Palm-side handle for one-handed pruning shears. Pivot axis at (0, 0), jaws toward +x, jaws sliding on each other at z = 0.

It holds a 4 mm steel jaw, z = −4 to 0, whose tang has corners (−23.5, 26.8), (−41, 25.2), (−41, 15), (−28, 12) and 4.2 mm holes at (−24, 19) and (−36.5, 20). On the +z side a 3.5 mm thick blade spur sweeps within a 19 mm radius, and a 6.5 mm pin head, 3 mm high, slides from (−18.6, 13.2) to (−12.2, 9.5).

A 12 mm coil spring seats on the underside at (−35, 8), round a buffer with a 3.8 x 3.3 mm press-in stem. Shut, the other grip's inner side passes (−56, 0), (−81, 2) and (−107, 8).

The hand presses with 300 N, up to 120 mm out. A 1.5 mm soft skin is moulded over the arm, which two 2.6 mm pins must locate. Wet outdoor use; 200,000 a year.

A palm-filling arm that stays light points to die-cast aluminium, A380, powder coated against the wet. The arm is a U section about 17 mm wide, open toward the fingers. Its channel is about 10 mm deep under the palm but only 3 mm at the neck, where bending peaks. I estimate a section modulus of 175 mm³ there, so 300 N acting 55 mm further out gives about 95 MPa.

The head is 14 mm thick with 2° of draft. Its recess clears the tang by 0.25 mm, except at four crush pads that touch the steel, so the jaw can't rock before the walls bear. A 4 mm deep hollow makes room for the spur and the pin head.

The spring's end turn sits in a round sink. The buffer's hole is drilled 3.5 mm wide and 3.6 mm deep, which grips the stem and leaves space below it. Two sockets in the channel floor, 1.5 mm deep, take the mould pins.

The part in FreeCAD (millimetres):

```python
"""Upper handle."""

import math
import FreeCAD as App
import Part
from FreeCAD import Vector

STROKE = 50  # degrees from open to shut
HOOK_EDGE = [(62, -14.7, 0.8), (39.4, -23.5, 43), (19.2, -16.9, 14), (12, -4, 10)]
HOOK_TANG = [(-2.2, 14.8, 20), (-23.5, 26.8, 8), (-41, 25.2, 4.8), (-41, 15, 4.8), (-28, 12, 8)]
HOOK = [(-7.5, -11, 12), (19, -32, 30), (43, -34.2, 50), (63.6, -24, 5), *HOOK_EDGE, (11.5, 6, 12), *HOOK_TANG]
RIVETS = [(-24, 19), (-36.5, 20)]
RIVET_HOLE = 4.2
LOCK_AT = Vector(-18.6, 13.2, 0)
LOCK_ANGLE = -30
LOCK_TRAVEL = 7.4
LOCK_WAY = Vector(math.cos(math.radians(LOCK_ANGLE)), math.sin(math.radians(LOCK_ANGLE)), 0)
LOCK_HEAD_D = 6.5
DRAFT, POCKET_DRAFT, POCKET_PLAY, CROWN_R, EDGE_R = 2, 3, 0.25, 3.6, 1.2
UPPER_HALF = 7
UPPER_HEAD = [(-48, 8.9, 0), (-17.2, 6.8, 0), (-7.4, 17.6, 0), (-38.6, 36.2, 0), (-48, 28, 0)]
PAD_R, PAD_H, PAD_DRAFT = 5, 4.5, 0.5
HOOK_PADS = [(-37.5, 26.4), (-30.5, 27.2), (-37, 13.1), (-28.5, 10.7)]
FIN_END = -25.5  # the hook's tang lies open from here to the nose
SPUR_ROOM_R, SPUR_ROOM_H = 19, 4
GRIP_WALL, RIM_R = 1.5, 3  # soft PVC, moulded over the castings instead of dipped
TAIL = [(1, 0), (0.82, 0.13), (0.55, 0.23), (0.2, 0.28)]  # the end's dome: size and advance, as parts of the last section
UPPER_ROWS = ((-43.9, 7.7, -42.6, 34, 7.8, 14), (-51, 8.2, -50, 28, 8.4, 8), (-59, 8.8, -58.5, 24.3, 9.3, 3.4), (-68, 10, -67.5, 25, 9.8, 3),
              (-80, 12.6, -79, 29.4, 9.9, 6), (-93, 16.1, -92, 33.8, 10, 10.5), (-106, 19, -105, 36, 10, 10.5), (-119, 20.6, -118, 36.6, 10, 7.5),
              (-127, 21, -126.5, 36.3, 9.9, 3), (-132.2, 21.9, -131.3, 35, 9, -1))
SOCKETS, SOCKET_D, SOCKET_DEPTH = (14, 24), 2.6, 1.5  # stations where pins of the grip's mould hold the arm from its channel
UPPER_PULL = Vector(math.cos(math.radians(266)), math.sin(math.radians(266)), 0)  # the way that the channel's slide draws
SPRING_D = 12
PEG_H = 6
PEG_ROOT = 3
STUD_D = 7.8
STUD_H = 6.5
STEM_D = 3.5
STEM_L = 3.3
Z = Vector(0, 0, 1)


def seat(corner, toward, distance):
    """A spring seat on the side of a head that runs from one corner toward another; z points out of the metal."""
    start = Vector(*corner[:2])
    along = (Vector(*toward[:2]) - start).normalize()
    return App.Placement(start + along * distance, App.Rotation(along, Z, along.cross(Z), "ZXY"))


UPPER_SEAT = seat(*UPPER_HEAD[:2], 13)
LOWER_SEAT = (
    App.Placement(Vector(0, 0, 0), App.Rotation(Z, STROKE))
    * UPPER_SEAT
    * App.Placement(Vector(0, 0, STUD_H + PEG_H), App.Rotation(Vector(0, 1, 0), 180))
)
SPRING_FOOT, SPRING_TOP = LOWER_SEAT.multVec(Vector(0.3, 0, 0)), UPPER_SEAT.multVec(Vector(-0.3, 0, 0))


def outline(corners, grow=0.0, z=0.0):
    """The wire through the corners, rounded by their radii and grown outward; the corners run counterclockwise."""
    points = [Vector(c[0], c[1], z) for c in corners]
    rounds = []
    for k, point in enumerate(points):
        before = (point - points[k - 1]).normalize()
        after = (points[(k + 1) % len(points)] - point).normalize()
        half = before.getAngle(after) / 2
        inward = (after - before).normalize()
        grown = math.copysign(1, before.cross(after).z) * grow
        corner = point - inward * (grown / math.cos(half))
        radius = corners[k][2] + grown if corners[k][2] else 0
        start = corner - before * (radius * math.tan(half))
        middle = corner + inward * (radius / math.cos(half) - radius)
        end = corner + after * (radius * math.tan(half))
        rounds.append((radius, start, middle, end))
    edges = []
    for k, (radius, start, middle, end) in enumerate(rounds):
        if radius:
            edges.append(Part.Arc(start, middle, end).toShape())
        edges.append(Part.LineSegment(end, rounds[(k + 1) % len(rounds)][1]).toShape())
    return Part.Wire(edges)


def spline(points):
    """The smooth edge through the points."""
    curve = Part.BSplineCurve()
    curve.interpolate(points)
    return curve.toShape()


def stations(rows, inset=0.0, count=30):
    """Even steps along a grip: its inner rim, back, half width and channel depth; with an inset, all but the half width are those of the casting inside."""
    rims = spline([Vector(r[0], r[1], r[5]) for r in rows])
    backs = spline([Vector(r[2], r[3], r[4]) for r in rows])
    for k in range(count + 1):
        t = k / count * (1 - 0.6 * inset / rims.Length)
        rim_u, back_u = (rail.getParameterByLength(t * rail.Length) for rail in (rims, backs))
        rim_at, back_at = rims.valueAt(rim_u), backs.valueAt(back_u)
        rim, back = Vector(rim_at.x, rim_at.y, 0), Vector(back_at.x, back_at.y, 0)
        across = (back - rim).normalize()
        rim_in, back_in = (
            across * (inset / abs(rail.tangentAt(u).cross(Z).normalize().dot(across)))
            for rail, u in ((rims, rim_u), (backs, back_u))
        )
        depth = rim_at.z
        yield rim + rim_in, back - back_in, back_at.z, depth + 0.2 * inset * min(depth, 1)


def rim_crest(half):
    """How far from the middle the two rims of a grip stand."""
    return max(half - RIM_R, half / 2)


def pole_curve(poles):
    """The uniform cubic B-spline of the poles, clamped at its ends."""
    last = len(poles) - 3
    knots = [float(u) for u in range(last + 1)]
    curve = Part.BSplineCurve()
    curve.buildFromPolesMultsKnots(poles, [4] + [1] * (last - 1) + [4], knots, False, 3)
    return curve.toShape()


def u_section(rim, back, half, depth, inset):
    """A handle's U section, from its two rims to its rounded back."""
    high, width, crest = (back - rim).Length, half - inset, rim_crest(half)
    channel, crown = max(crest - RIM_R + inset, 0.3 * crest), min(0.5 * high, 0.8 * width)
    side = [(depth, 0.85 * channel), (0.05 * depth, channel), (0, crest), (0.03 * high, width - 0.1), (0.3 * high, width),
            (high - 0.9 * crown, width), (high - 0.16 * crown, 0.72 * width)]
    seam = (depth, 0.1 * channel)
    poles = [seam, (depth, 0.3 * channel), *side, (high + 0.08 * crown, 0), *[(h, -z) for h, z in reversed(side)], (depth, -0.2 * channel), seam]
    return Part.Wire([pole_curve([rim + (back - rim) * (h / high) + Vector(0, 0, z) for h, z in poles])])


def arm(rows, inset=0.0):
    """The body through a grip's rows; with an inset, the casting inside it."""
    steps = list(stations(rows, inset))
    sections, (rim, back, *_) = [u_section(*step, inset) for step in steps], steps[-1]
    onward = aft(rim, back) * (back - rim).Length
    middle = (rim + back) * 0.5
    dome = [sections[-1].scaled(size, middle).translated(onward * on) for size, on in TAIL]
    return Part.makeLoft(sections, True, False, False, 8).fuse(Part.makeLoft(dome, True, False, False, 8))


def aft(rim, back):
    """The direction square to a section, toward the tail."""
    normal = (back - rim).cross(Z).normalize()
    return normal if normal.x < 0 else normal * -1


def mouth(rows):
    """The room behind the plane where a grip meets its head."""
    rim, back = Vector(*rows[0][:2]), Vector(*rows[0][2:4])
    return Part.makeCylinder(50, 20, rim, aft(rim, back))


def mould_pins(rows, pull):
    """The pins that reach through a grip into sockets in the floor of the casting's channel."""
    steps = list(stations(rows, GRIP_WALL))
    floors = [rim + (back - rim).normalize() * depth for rim, back, _, depth in (steps[k] for k in SOCKETS)]
    return [Part.makeCone(SOCKET_D / 2, SOCKET_D / 2 + 0.5, 5, floor - pull * SOCKET_DEPTH, pull) for floor in floors]


def drafted(corners, height, angle, play=0.0):
    """An outline raised from z = 0, its sides leaning in by the angle."""
    lean = abs(height) * math.tan(math.radians(angle))
    return Part.makeLoft([outline(corners, play), outline(corners, play - lean, height)], True, True)


def pocket(corners, depth, pads):
    """The room for a tang, from z = 0 to the depth: loose and drafted, but tight at its pads."""
    side = math.copysign(1, depth)
    room = drafted(corners, depth, -POCKET_DRAFT, POCKET_PLAY)
    for pad in pads:
        room = room.cut(Part.makeCone(PAD_R, 0, PAD_H, Vector(*pad), Vector(0, 0, side)))
    return room.fuse(drafted(corners, side * PAD_H, -PAD_DRAFT))


def lock_slot(radius, z):
    """The wire around the lock pin's travel, at a height."""
    near = LOCK_AT + Vector(0, 0, z)
    far = near + LOCK_WAY * LOCK_TRAVEL
    tip = LOCK_WAY * radius
    side = Z.cross(tip)
    return Part.Wire([
        Part.LineSegment(near - side, far - side).toShape(),
        Part.Arc(far - side, far + tip, far + side).toShape(),
        Part.LineSegment(far + side, near + side).toShape(),
        Part.Arc(near + side, near - tip, near - side).toShape(),
    ])


def spur_room():
    """The hollow under the upper head's nose for the blade's spur and the lock pin's head."""
    slot_d = LOCK_HEAD_D + 1.4
    lean = SPUR_ROOM_H * math.tan(math.radians(2 * POCKET_DRAFT))
    slot = Part.makeLoft([lock_slot(slot_d / 2, 0), lock_slot(slot_d / 2 - lean, SPUR_ROOM_H)], True, True)
    return Part.makeCone(SPUR_ROOM_R + 0.4, SPUR_ROOM_R, SPUR_ROOM_H).fuse(slot)


def spring_room():
    """Sinks the spring's end turns into the heads, on the side toward the pivot."""
    way = SPRING_TOP - SPRING_FOOT
    return Part.makeCylinder(SPRING_D / 2 + 0.25, way.Length, SPRING_FOOT, way)


def fillet(shape, radius, chosen):
    """Rounds the edges whose centres are chosen."""
    return shape.makeFillet(radius, [e for e in shape.Edges if chosen(e.CenterOfMass)])


def make_upper_handle():
    handle = drafted(UPPER_HEAD, UPPER_HALF, DRAFT)
    handle = fillet(handle, CROWN_R, lambda c: c.y > 22 and c.z > 1 and c.x > -47)
    handle = fillet(handle, EDGE_R, lambda c: c.y < 16 and c.z > 1 and c.x > -47)
    handle = handle.fuse(handle.mirror(Vector(0, 0, 0), Z))
    handle = handle.cut(mouth(UPPER_ROWS))

    low = RIVETS[0][1]
    fin_room = [(FIN_END, low, 0), (FIN_END + 25, low, 0), (FIN_END + 25, low + 20, 0), (FIN_END, low + 20, 0)]
    handle = handle.cut(drafted(fin_room, -UPPER_HALF - 1, -POCKET_DRAFT))
    handle = fillet(handle, EDGE_R, lambda c: c.y > 26 and c.z < -1 and FIN_END - 0.5 < c.x < FIN_END)

    handle = handle.cut(pocket(HOOK, -UPPER_HALF - 1, HOOK_PADS))
    handle = handle.cut(spur_room())
    handle = handle.cut(spring_room())
    out = UPPER_SEAT.Rotation.multVec(Z)
    root = UPPER_SEAT.multVec(Vector(0, 0, -PEG_ROOT))
    handle = handle.fuse(Part.makeCone(STUD_D / 2 + 0.4, STUD_D / 2, PEG_ROOT, root, out))
    handle = handle.fuse(arm(UPPER_ROWS, GRIP_WALL))
    for pin in mould_pins(UPPER_ROWS, UPPER_PULL):
        handle = handle.cut(pin)

    for x, y in RIVETS:
        handle = handle.cut(Part.makeCylinder(RIVET_HOLE / 2, 40, Vector(x, y, -20)))
    stem_end = UPPER_SEAT.multVec(Vector(0, 0, -(STEM_L + 0.3)))
    handle = handle.cut(Part.makeCylinder(STEM_D / 2, STEM_L + 0.3, stem_end, out))
    return handle.removeSplitter()


result = make_upper_handle()
Part.show(result)
```
